- The face to which a robot's tools are screwed.
- Datum: the front face of the last reducer's output, and its axis.
- The output has a spigot 25 mm across and 4 mm long. Around it are six M4 threads on a 51 mm circle, at 20°, 90°, 160°, 200°, 270° and 340°.
- Tool side to ISO 9409-1-40-4-M6: four M6 on a 40 mm circle, a 25 mm recess and a 6 mm pin hole on the same circle. The pattern may be turned to any angle. Tool spigots are 5 mm long.
- A 4 mm gauge pin must be able to find the flange's zero angle from the side.
- Peak torque 44 N·m; payload 6 kg.
- 120 a year.

Two hole patterns share one small disc, and the work lies in keeping them apart. With the tool's pin hole at 0° it falls midway between the M4 at 340° and 20°, and the M6 come at 45° and so on. At least 2.6 mm of steel is left between any two holes.

The M4 heads sink into counterbores 4.5 mm deep, so the tool lies flat. Six of them at 4 kN each, with friction of 0.15 on a radius of 25.5 mm, hold 92 N·m against the peak of 44.

One 25 mm bore goes right through. The reducer's spigot fills 4 mm of it from behind, and the other 8 mm take the tool's spigot. That makes the disc 12 mm thick, which also gives the M6 two diameters of thread.

It is turned from C45 to 63 mm across, 2 mm outside the counterbores, then drilled. A 4 mm hole in the rim takes the gauge pin.

The part in build123d (millimetres):

```python
"""Tool flange. The tool's face is z = 0 and looks toward +z; the front face of the reducer's output, the brief's datum, is z = -12."""

from collections import namedtuple
from math import acos, cos, radians, sin, tan
from build123d import *

PITCH = {3: 0.5, 4: 0.7, 5: 0.8, 6: 1, 8: 1.25, 10: 1.5, 12: 1.75, 16: 2}
TAP_DRILL = {3: 2.5, 4: 3.3, 5: 4.2, 6: 5, 8: 6.8, 10: 8.5, 12: 10.2, 16: 14}
CLEARANCE = {3: 3.4, 4: 4.5, 5: 5.5, 6: 6.6, 8: 9, 10: 11, 12: 13.5, 16: 18}
COUNTERBORE = {4: 8, 5: 10, 6: 11, 8: 15, 10: 18, 12: 20, 16: 26}
WAYS = {"+X": (1, 0, 0), "-X": (-1, 0, 0), "+Y": (0, 1, 0), "-Y": (0, -1, 0), "+Z": (0, 0, 1), "-Z": (0, 0, -1)}
LEAD_IN = 0.5  # chamfer on seats, spigots and shaft ends
Holes = namedtuple("Holes", "kind way points d depth through sink")


def holes(kind, way, level, spots, d, depth, through=False, sink=0, frame=Location()):
    """Like holes in the face that looks `way` at `level`; spots are their two other coordinates.
    kind: "tap" or "clear" (d is the screw's size, sink the depth of its counterbore), "drill", "ream", "bore" (a seat) or "mill" (a recess)."""
    k = "XYZ".index(way[1])
    points = [(frame * Pos(*spot[:k], level, *spot[k:])).position for spot in spots]
    return Holes(kind, (frame * Pos(WAYS[way])).position - frame.position, points, d, depth, through or kind == "clear", sink)


def polar(r, angle, at=(0, 0)):
    return at[0] + r * cos(radians(angle)), at[1] + r * sin(radians(angle))


def circle_of(count, pcd, first=0, at=(0, 0)):
    return [polar(pcd / 2, first + 360 * k / count, at) for k in range(count)]


TWIST_OUT_PCD = 51
WRIST_HOME_D = 4
TOOL_FLANGE = [(63, 12)], [(25, 12)], -12  # ISO 9409-1-40-4-M6
TOOL_SCREWS, TOOL_DOWEL = circle_of(4, 40, 45), [(20, 0)]
FLANGE_BOLTS = holes("clear", "+Z", 0, [polar(TWIST_OUT_PCD / 2, a) for a in (20, 90, 160, 200, 270, 340)], 4, 12, sink=4.5)
FLANGE_HOLES = [holes("tap", "+Z", 0, TOOL_SCREWS, 6, 12, True), holes("ream", "+Z", 0, TOOL_DOWEL, 6, 12, True), FLANGE_BOLTS]
FLANGE_HOME = holes("ream", "+X", 31.5, [(0, -6)], WRIST_HOME_D, 5)


def outline(corners, plane=Plane.XY):
    """A face through the corners (u, v) or (u, v, radius)."""
    points, runs = [Vector(c[0], c[1]) for c in corners], []
    for k, (corner, p) in enumerate(zip(corners, points)):
        r = corner[2] if len(corner) > 2 else 0
        a, b = (points[k - 1] - p).normalized(), (points[(k + 1) % len(points)] - p).normalized()
        half = acos(max(-1, a.dot(b))) / 2
        runs.append([p + a * (r / tan(half)), p + (a + b).normalized() * (r / sin(half) - r), p + b * (r / tan(half))] if r else [p])
    edges = []
    for run, following in zip(runs, runs[1:] + runs[:1]):
        if len(run) == 3:
            edges.append(Edge.make_three_point_arc(*run))
        if (following[0] - run[-1]).length > 1e-6:
            edges.append(Edge.make_line(run[-1], following[0]))
    face = Face(Wire(edges))
    return plane * (face if face.normal_at().Z > 0 else -face)


def contour(steps, start, inside=False):
    """The (radius, z) points of a stepped diameter, with a lead-in on every outer corner."""
    points, z, s = [], start, -1 if inside else 1
    for k, (d, length) in enumerate(steps):
        drops = [s * (d - steps[n][0]) / 2 if 0 <= n < len(steps) else 1 for n in (k - 1, k + 1)]
        r, end = d / 2, z + length
        points += [(r - s * LEAD_IN, z), (r, z + LEAD_IN)] if drops[0] > LEAD_IN else [(r, z)]
        points += [(r, end - LEAD_IN), (r - s * LEAD_IN, end)] if drops[1] > LEAD_IN else [(r, end)]
        z = end
    return points


def contours(outside, inside, start):
    """The outer and the inner contour of a turned piece; a bore that is shorter than the piece is blind."""
    outer, inner = contour(outside, start), contour(inside, start, True) or [(0, start)]
    if inner[-1][1] < outer[-1][1]:
        inner = (inner[:-2] + [(inner[-2][0], inner[-1][1]), (0, inner[-1][1])] if inside else inner) + [(0, outer[-1][1])]
    return outer, inner


def section(outside, inside=(), start=0):
    """Half the section of a turned piece whose axis is z."""
    outer, inner = contours(outside, inside, start)
    return outline(outer + inner[::-1], Plane.XZ)


def mouths(table, lift=0):
    """The places of a table's holes, z pointing out, at the depth where a screw's head bears."""
    return [Plane(p + table.way * (lift - table.sink), z_dir=table.way).location for p in table.points]


def drill(*tables):
    """Cuts the holes of these tables into the part that is being built."""
    for t in tables:
        r, over = t.d / 2, 0.01 if t.kind in ("bore", "mill") else 1.5
        wall = [(r, over), (r, -t.depth)]
        if t.kind == "bore":
            wall = [(r + LEAD_IN + over, over), (r, -LEAD_IN), (r, -t.depth)]
        elif t.kind == "clear":
            r, wide = CLEARANCE[t.d] / 2, COUNTERBORE.get(t.d, 0) / 2
            wall = ([(wide, over), (wide, -t.sink), (r, -t.sink)] if t.sink else [(r, over)]) + [(r, -t.depth)]
        elif t.kind == "tap" and not t.through:
            core, floor = TAP_DRILL[t.d] / 2, -t.depth - 2 * PITCH[t.d]
            wall += [(core, -t.depth), (core, floor), (0, floor - core * tan(radians(20)))]
        closed = [(0, over), *wall] + ([(0, wall[-1][1])] if wall[-1][0] else [])
        tool = Solid.revolve(outline(closed, Plane.XZ), 360, Axis.Z)
        add([tool.moved(place) for place in mouths(t, t.sink)], mode=Mode.SUBTRACT)


def turned(steps, *tables):
    with BuildPart() as part:
        revolve(section(*steps), Axis.Z)
        drill(*tables)
    return part.part


result = turned(TOOL_FLANGE, *FLANGE_HOLES, FLANGE_HOME)
```
